The upright tail surface of a 1.17 kg camera aeroplane steadies it in yaw and carries the rudder. In mm, y is aft and z up from the boom's axis.

- Tail fairing: flat top at z 14, where the fin's root runs from y 361 to 500; aft of that the fin must stay above z 24.
- Rudder: hinge line from (y 494, z 24), leaning 26° aft; its opening ends at z 123. Two hinge stems, 2.4 in diameter and 11 long, at 36 and 92 along the line.
- Rudder's drive: needs 2.8 free below the hinge line's foot.
- Carbon rod: 2.5 in diameter, rising from the tail mount at about z 0, parallel to the hinge line, 38 ahead of it, and ending 96 along it.
- Side load: 3 N.
- Height over the boom: 210 at most.
- 3,000 a year, as light as possible.

Side load is small and mass at the tail is costly, so the fin is solid bead foam, steam-moulded in two tool halves that part on its middle plane. It tapers from about 20 mm thick at the root to 5 mm at the tip, which stands at z 186.

Foam glued only at its root would peel off, so the carbon rod carries the bending. With 3 N acting 90 mm above the mount, the rod sees 270 / 1.53 = 176 MPa, which carbon bears. Its seat is a groove 2.6 mm wide, open to starboard. The mould can form that directly, where a closed hole would need a long, thin core.

The rear is cut away for the rudder, with the fixed face 0.3 mm ahead of the hinge line. Above z 123 the fin keeps its full depth and closes over the rudder's top. The two hinge holes, 2.5 mm in diameter, reach 11.5 mm ahead of the hinge line and are drilled after moulding.

The model, in build123d:

```python
"""Fin."""

import math
from bisect import bisect
from functools import cache
from build123d import *

EDGE = 3.1  # trailing edges, as thin as bead foam fills
WING = [  # x; leading edge y, trailing edge y; their heights; thickness; camber; trailing edge's thickness
    (31, -7, 199, 2, -2, 23.5, 8, EDGE), (65, 1, 194, 2, -2, 21.5, 7.5, EDGE), (140, 2, 191, 2, -1, 21, 7, EDGE), (248, 5, 187, 2, 0, 20, 6.5, EDGE),
    (410, 13.5, 174, 3, 2.5, 17.5, 5.5, EDGE), (572, 22, 161, 4, 5, 15, 4.5, EDGE), (600, 25, 160, 4.5, 5.5, 14.5, 4, EDGE), (615, 30, 160, 5, 6.5, 13.5, 3.5, 3.2),
    (627, 38, 161, 6, 8.5, 12.5, 3, 3.5), (638, 54, 163, 8.5, 15, 11, 2, 4.4), (646, 88, 164, 14, 22, 9, 1, 5.4), (650, 130, 164, 22, 26.5, 6, 0, 5.6)]
FIN = [  # z; front, back, half thickness
    (4, 352, 511.5, 13), (9, 356, 514, 11.5), (14, 361, 516.5, 9.8), (22, 369, 520.5, 7.6), (36, 381, 527.5, 6), (70, 411, 545, 5), (123, 466, 572, 4.3),
    (150, 495, 584, 3.9), (170, 521, 591, 3.5), (181, 548, 595, 3), (186, 578, 597, 2.4)]
TAIL_Z = 2
GLUE = 0.1  # bond line
AILERON_IN, AILERON_OUT = (248, 154), (572, 133)  # the hinge line's ends
ELEVATOR_Y = 514
ELEVATOR_IN = 19
RUDDER_FOOT = (494, 24)
RUDDER_RAKE = 26
RUDDER_TOP = 123
HINGE_GAP = 0.3
END_GAP = 0.8
HINGES = {"aileron": (45, 170, 300), "elevator": (40, 160), "rudder": (36, 92)}  # along each hinge line
HINGE_LENGTH = 11
HINGE_HOLE = 2.5
KEEPER = 2
FIN_BASE = 14
FIN_HEEL = 500
FIN_ROD_D, FIN_ROD_AHEAD, FIN_ROD = 2.5, 38, (-58, 96)  # from the rudder's hinge, and along it


def between(rows, at):
    """The values of a table at a place, on curves that pass through its rows and never overshoot them."""
    rows = sorted(rows)
    k = min(max(bisect([row[0] for row in rows], at) - 1, 0), len(rows) - 2)
    step = rows[k + 1][0] - rows[k][0]
    t, values = (at - rows[k][0]) / step, []
    for c in range(1, len(rows[0])):
        rates = [(b[c] - a[c]) / (b[0] - a[0]) for a, b in zip(rows, rows[1:])]
        slopes = [rates[0], *(2 * p * q / (p + q) if p * q > 0 else 0 for p, q in zip(rates, rates[1:])), rates[-1]]
        values.append((1 + 2 * t) * (1 - t) ** 2 * rows[k][c] + t * (1 - t) ** 2 * step * slopes[k] + t * t * (3 - 2 * t) * rows[k + 1][c] + t * t * (t - 1) * step * slopes[k + 1])
    return values


def spread(first, last, count):
    return [first + (last - first) * k / (count - 1) for k in range(count)]


CHORD_STATIONS = [(1 - math.cos(t)) / 2 for t in spread(0, 0.85 * math.pi, 13)]
CHORD_STATIONS = [s / CHORD_STATIONS[-1] for s in CHORD_STATIONS]


def foil_point(s, side, front, back, z_front, z_back, thick, camber, edge=EDGE):
    """Chordwise place and height on the upper (1) or lower (-1) face of a NACA four-digit section, at the share s of its chord."""
    half = 5 * thick * (0.2969 * math.sqrt(s) - 0.126 * s - 0.3516 * s**2 + 0.2843 * s**3 - 0.1036 * s**4) + edge / 2 * s
    rise = camber * (1 - ((s - 0.4) / (0.4 if s < 0.4 else 0.6)) ** 2)
    return front + (back - front) * s, z_front + (z_back - z_front) * s + rise + side * half


def foil(*sizes):
    """Points from the trailing edge over the top, round the nose and back underneath."""
    return [foil_point(s, 1, *sizes) for s in CHORD_STATIONS[:0:-1]] + [foil_point(s, -1, *sizes) for s in CHORD_STATIONS]


def curve(points):
    return Edge.make_spline([Vector(p) for p in points], parameters=list(range(len(points))))


def closed(points):
    """A curve through the points, shut by a straight trailing edge."""
    return Wire([curve(points), Edge.make_line(points[-1], points[0])])


def wing_height(x, y, side):
    """Height of the wing's upper (1) or lower (-1) face, or of its mean line (0)."""
    sizes = between(WING, x)
    return foil_point((y - sizes[0]) / (sizes[1] - sizes[0]), side, *sizes)[1]


def upright_section(z, front, back, half, edge):
    return closed([(x, y, z) for y, x in foil(front, back, 0, 0, 2 * half - 0.3 * edge, 0, edge)])


@cache
def fin_skin():
    return Solid.make_loft([upright_section(z, *between(FIN, z), EDGE) for z in (4, 8, 13, 19, 27, 38, 53, 72, 95, 118, 138, 154, 166, 174, 180, 184, 186)])


def block(x0, x1, y0, y1, z0, z1):
    return Solid.make_box(x1 - x0, y1 - y0, z1 - z0, Plane((x0, y0, z0)))


def rod_x(d, x0, x1, y, z):
    return Solid.make_cylinder(d / 2, x1 - x0, Plane((x0, y, z), z_dir=(1, 0, 0)))


def turned(profile):
    """A profile of (diameter, z) points, revolved about z."""
    with BuildPart() as body:
        with BuildSketch(Plane.XZ):
            Polygon(*[(d / 2, z) for d, z in profile], align=None)
        revolve(axis=Axis.Z)
    return body.part


def drilled(at, along, d, depth):
    """The hole that a twist drill leaves, from 1 ahead of the place where it starts."""
    return Plane(at, z_dir=along).location * turned([(0, -1), (d, -1), (d, depth), (0, depth + 0.3 * d)])


def facing(at, z_dir, x_dir=None):
    return Plane(at, x_dir=x_dir, z_dir=z_dir).location


def mean_line(x, y):
    return Vector(x, y, wing_height(x, y, 0))


def trailing_edge(x):
    sizes = between(WING, x)
    return Vector(x, sizes[1], sizes[3])


AILERON_LINE = mean_line(*AILERON_OUT) - mean_line(*AILERON_IN)
RAKE = Vector(0, math.sin(math.radians(RUDDER_RAKE)), math.cos(math.radians(RUDDER_RAKE)))
HINGE = {
    "aileron": facing(mean_line(*AILERON_IN), AILERON_LINE.cross(trailing_edge(AILERON_IN[0]) - mean_line(*AILERON_IN)), AILERON_LINE),
    "elevator": Location((ELEVATOR_IN, ELEVATOR_Y, TAIL_Z)),
    "rudder": facing((0, *RUDDER_FOOT), (-1, 0, 0), RAKE),
}


def at(place, x=0, y=0, z=0):
    return (place * Pos(x, y, z)).position


def hinge_holes(name, way, side=1):
    """The jig's holes for the hinge points: way 1 in the moving surface and in its frame, -1 in the fixed one."""
    place = HINGE[name] if way < 0 else Location()
    holes = [(at(place, x), Plane(place).y_dir * way) for x in HINGES[name]]
    return [(Vector(side * p.X, p.Y, p.Z), Vector(side * v.X, v.Y, v.Z), HINGE_HOLE, HINGE_LENGTH + 0.5) for p, v in holes]


def fin_rod(d, start=FIN_ROD[0], end=FIN_ROD[1]):
    return HINGE["rudder"] * rod_x(d, start, end, -FIN_ROD_AHEAD, 0)


def fin_groove():
    half = FIN_ROD_D / 2 + GLUE / 2
    return [fin_rod(2 * half, -45, FIN_ROD[1] + 1), HINGE["rudder"] * block(-45, FIN_ROD[1] + 1, -FIN_ROD_AHEAD - half, -FIN_ROD_AHEAD + half, 0, 20)]


holes = True

with BuildPart() as fin:
    add(fin_skin())
    add([block(-30, 30, 300, 600, -10, FIN_BASE), block(-30, 30, FIN_HEEL, 600, 0, RUDDER_FOOT[1])], mode=Mode.SUBTRACT)
    add(HINGE["rudder"] * block(-END_GAP - KEEPER, 200, -HINGE_GAP, 60, -20, 20) & block(-30, 30, 400, 700, 0, RUDDER_TOP), mode=Mode.SUBTRACT)
    for groove in fin_groove():  # on the starboard side
        add(groove, mode=Mode.SUBTRACT)
    if holes:
        add([drilled(*hole) for hole in hinge_holes("rudder", -1)], mode=Mode.SUBTRACT)

result = fin.part
```
